Under the hood of a sputter head, a fan draws air in through slots and blows it through a ducted heat sink. Warm air must not creep back round the duct to the slots. Design the barrier.

Datum: middle of the lid's top, x rearward. The hood is 91 wide inside, its roof's underside is at 60.5, inner bends 1 mm radius. The duct is 55.6 wide outside, with its top at 57.3 and corners of 1.6. It stands on a heat sink 76 wide, whose base reaches up to 23. The last slot ends at x -5. Thin leads run along the sink's base at y ±33.5. The hood is pushed on from the front, and its 2 mm thick tabs slide along the lid near y ±43.

Surfaces reach 80 °C. Quantity 150 a year.

The hood comes on and off and its folds vary, so a soft barrier that is squeezed in place seals better than a fitted sheet. It is closed-cell EPDM foam, 6 mm thick, laser-cut flat and glued round the duct behind the last slot.

The outline is 1.3 mm larger than the hood at the sides and roof: 93.6 wide, with its top at 61.8. Over the duct this leaves a bridge of 4.5 mm, which the roof presses to 3.2. Beside the sink each leg is 8.8 mm wide and is pressed to 7.5.

The inner edge follows the duct and the sink's base without squeeze. Two notches, 5.5 wide and 8 high, let the leads pass over the base.

The feet stop 4 mm above the lid, so the hood's 2 mm tabs slide under them. The small gaps left there and round the leads are accepted leaks.

The model, in OpenSCAD:

```openscad
// Air dam. Its front face is drawn at x = 0, and stands 5 behind the middle of the lid; y and z are the brief's.

$fn = 96;

BOTH = [1, -1];
LID_T = 15;
INSULATOR_T = 4;
STEM_TOP = LID_T + INSULATOR_T;
COLD_PLATE_T = 8;
PAD_T = 1;
COOLER_T = 4;
PAD_Z = STEM_TOP + COLD_PLATE_T;
SINK_Z = PAD_Z + PAD_T + COOLER_T;
SINK_W = 76;
SINK_BASE = 6;
FIN_H = 33;
LAND_Y = 33.5;
LAND_Z = SINK_Z - LID_T + SINK_BASE;
DUCT_T = 0.8;
DUCT_W = 54;
DUCT_TOP = LAND_Z + FIN_H + 0.5;
DAM_T = 6;
DAM_FOOT = 4;
DAM_SQUEEZE = 1.3;
DAM_WAY = [5.5, 8];
HOOD_W = 95;
HOOD_H = 62.5;
HOOD_T = 2;
HOOD_R = 1;

function span(width) = [-width / 2, width / 2];

// A rectangle between two values on each axis.
module block(u, v) {
    translate([u[0], v[0]])
        square([u[1] - u[0], v[1] - v[0]]);
}

// A rectangle with round corners.
module oblong(u, v, radius) {
    offset(r = radius)
        block([u[0] + radius, u[1] - radius], [v[0] + radius, v[1] - radius]);
}

// Extrudes an outline of (y, z) from x = 0.
module along_x(length) {
    rotate([90, 0, 90])
        linear_extrude(length)
            children();
}

y = HOOD_W / 2 - HOOD_T + DAM_SQUEEZE;

along_x(DAM_T)
    difference() {
        oblong([-y, y], [DAM_FOOT, HOOD_H - HOOD_T + DAM_SQUEEZE], HOOD_R + DAM_SQUEEZE);
        block(span(SINK_W), [0, LAND_Z]);
        oblong(span(DUCT_W + 2 * DUCT_T), [0, DUCT_TOP + DUCT_T], 2 * DUCT_T);
        for (j = BOTH)
            translate([j * LAND_Y, 0])
                block(span(DAM_WAY[0]), [0, LAND_Z + DAM_WAY[1]]);  // for the leads of fan and cut-outs
    }
```
